A wafer pod stands on three pins of a load port. Over each pin sits one of these parts, which together locate the pod without play. Sizes are in mm from the pin's axis and the pod's underside, which lies 1.5 above the pins' feet.

- Pin: 12 across, 13 high, round-ended. Flanks at 90 degrees are to meet at z 13, along a line toward the pod's centre; that height must be checked against the standard.
- Some equipment uses a second pin up to 28 farther in on that line.
- Base plate: opening 55.5 x 33.5, centred 11 inward; two supports with tops at z 11, 26 inward and 26 to either side.
- Pod shell: bosses over those supports, ends at z 14, mouths 7.1 across and 1.5 deep, for 4.2 screws. A rib bears down at z 15.5 over the pin.
- Load: about 80 N down, from weight and clamps.
- Set down dry, many times; no grease.
- Path for charge: 1e5 to 1e9 ohms.
- 60,000 a year.

Two flat flanks touch a round pin at two points, so three of these grooves give the six contacts that fix a pod. The pins rub here at every landing, without grease, so the part is injection moulded in dissipative PEEK, which wears well and leads charge to the pin.

The V is 50 long inside its end walls. It runs 36 inward from the pin's axis, so the second pin, whose far side lies at 28 + 6 = 34, also fits. The flanks are about 3.2 thick. Over the apex the back is cut flat at z 15.5, where the shell's rib supports it directly above the pin; the 80 N then does not have to pass through the ears.

Two ears, 3 thick, fill the space between the base plate's supports and the shell's bosses, and the screws clamp them there. A spigot on each, 7 across and 1.2 high, enters the boss's mouth and sets the groove's place, while the block keeps play in the plate's opening.

The part in FreeCAD (millimetres):

```python
"""Coupling groove. 90 degree V for a 12 mm pin of SEMI E57, clamped by its ears between base plate and shell, whose bosses locate it.

The origin is the block's middle at the pod's underside; x points away from the pod's centre, and the pin's axis stands at x 11.
"""

import math

import FreeCAD as App
import Part
from FreeCAD import Vector

DRAFT = 1
RIB = 2.5
SIDES = (-1, 1)
CLEAR = 4.5
SPIGOT_D, SPIGOT_H = 7, 1.2  # locates a piece in the mouth of a screw boss
DATUM = -1.5  # plane of the load port pins' feet
APEX = DATUM + 14.5
GROOVE_L = 55
GROOVE_T = 2.5
EAR = (-15, 26)
EAR_W = 14
EAR_Z = 11
EAR_T = 3
GROOVE_W = 2 * APEX + 7


def outline(length, width, z, r=0):
    """A rectangle at height z, with corners of radius r."""
    x, y = length / 2 - r, width / 2 - r
    corners = [Vector(x, y, z), Vector(-x, y, z), Vector(-x, -y, z), Vector(x, -y, z)]
    if not r:
        return Part.makePolygon(corners + corners[:1])
    arcs = [
        Part.Arc(Part.Circle(c, Vector(0, 0, 1), r), i * math.pi / 2, (i + 1) * math.pi / 2)
        for i, c in enumerate(corners)
    ]
    edges = []
    for i, arc in enumerate(arcs):
        following = arcs[(i + 1) % 4]
        edges += [arc.toShape(), Part.LineSegment(arc.EndPoint, following.StartPoint).toShape()]
    return Part.Wire(edges)


def pad(length, width, z0, z1, r=0):
    """A rib, pad or pocket, length by width at z0, narrowing by the draft."""
    d = abs(z1 - z0) * math.tan(math.radians(DRAFT))
    end = outline(length - 2 * d, width - 2 * d, z1, r - d if r else 0)
    return Part.makeLoft([outline(length, width, z0, r), end], True, True)


def prism(corners, width):
    """A polygon on the YZ plane, extruded evenly to both sides."""
    points = [Vector(-width / 2, y, z) for y, z in corners]
    return Part.Face(Part.makePolygon(points + points[:1])).extrude(Vector(width, 0, 0))


back, reach, top = GROOVE_W / 2, EAR[1] + EAR_W, EAR_Z + EAR_T
half = [(back + 0.1, 0), (back + 0.3, EAR_Z), (reach, EAR_Z), (reach, top)]
ears = prism([*half, *[(-y, z) for y, z in half[::-1]]], 2 * EAR_W)
ears = ears.common(pad(EAR_W + 0.4, 2 * EAR[1] + EAR_W, 0, top, r=6))
ears = ears.cut(pad(EAR_W - 2 * RIB, GROOVE_W - 4, top, 0))

groove = pad(GROOVE_L, GROOVE_W, 0, APEX + GROOVE_T)
groove = groove.common(prism([(-back - 1, 0), (back + 1, 0), (0, back + 1)], GROOVE_L + 2))
groove = groove.fuse(ears.translated(Vector(EAR[0], 0, 0))).removeSplitter()
vee = prism([(-APEX, 0), (APEX, 0), (0, APEX)], GROOVE_L)
groove = groove.cut(vee.common(pad(GROOVE_L - 2 * GROOVE_T, GROOVE_W, 0, APEX + 1)))
for s in SIDES:
    x, y = EAR[0], s * EAR[1]
    tip = SPIGOT_D / 2 - SPIGOT_H * math.tan(math.radians(DRAFT))
    groove = groove.fuse(Part.makeCone(SPIGOT_D / 2, tip, SPIGOT_H, Vector(x, y, top)))
    groove = groove.cut(Part.makeCylinder(CLEAR / 2, EAR_T + SPIGOT_H, Vector(x, y, EAR_Z)))

result = groove.removeSplitter()
Part.show(result)
```
